Inside each spring arm of a surgical ceiling light, a bar must hold the front knuckle upright while the arm swings 45 degrees up and down; 600 are needed a year. It turns on 8 mm pins 750 mm apart, each 30 mm from a knuckle's pivot, and the knuckles' tongues there are 40 mm wide discs of 40 mm radius round those pivots. With the arm level the pins lie 30 mm below the pivot line, at full swing 21.2 mm; the bar shares the tube, 48 mm wide inside with a floor 38 mm below that line and 6 mm inner corners, with a 47 mm round spring seat centred on the line, and takes up to 2.7 kN in compression and less in tension.

Compression over 750 mm makes buckling the main question, and the spring seat leaves only a shallow, wide space. A channel folded from 2.5 mm S355 sheet fits it: the web passes under the seat and the flanges stand up beside it.

The channel is 41 mm wide inside, to straddle the 40 mm tongues, and 46 mm outside. The web's upper face lies 4.2 mm below the pin line. At full swing that is 25.4 mm below the pivot line, clear of the seat's 23.5 mm; at level the underside still clears the tube's floor by 1.3 mm. The section's second moment is about 3,200 mm⁴, so it buckles near 12 kN, over four times the load.

The web stops 56 mm short of each pin, because the tongue sweeps to 52 mm at that level. Only the flat ears go on, with 8.1 mm holes in eyes of 8.5 mm radius. The blank is laser cut, folded, and the holes reamed.

The model, in CadQuery:

```python
"""Parallel link, from the middle of its rear pin, 30 mm below the pivot line with the arm level; x runs along the bar, z up."""

import cadquery as cq

ARM = 750
PIN_D = 8
EYE_R = 8.5
LINK_W, LINK_T, LINK_WEB, LINK_EAR = 41, 2.5, -4.2, 56


def trough(width, bottom, radius):
    """A bar between the ears, from bottom up to EYE_R, with its two lower long edges rounded."""
    return (
        cq.Workplane("XY", origin=(LINK_EAR, 0, bottom))
        .box(ARM - 2 * LINK_EAR, width, EYE_R - bottom, centered=(False, True, False))
        .edges("|X and <Z")
        .fillet(radius)
    )


def link_ears(bend):
    return (
        cq.Workplane("XZ", origin=(0, -half, 0))
        .moveTo(0, -EYE_R)
        .lineTo(EYE_R, -EYE_R)
        .lineTo(LINK_EAR - 4, bend)
        .lineTo(LINK_EAR, bend)
        .lineTo(LINK_EAR, EYE_R)
        .lineTo(0, EYE_R)
        .threePointArc((-EYE_R, 0), (0, -EYE_R))
        .close()
        .moveTo(0, 0)
        .circle(PIN_D / 2 + 0.05)
        .extrude(LINK_T)
        .mirror("XZ", union=True)
        .mirror("YZ", (ARM / 2, 0, 0), union=True)
    )


half, bend = LINK_W / 2, LINK_WEB + LINK_T
channel = trough(LINK_W + 2 * LINK_T, LINK_WEB - LINK_T, 2 * LINK_T).cut(
    trough(LINK_W, LINK_WEB, LINK_T)
)

result = channel.union(link_ears(bend))
```
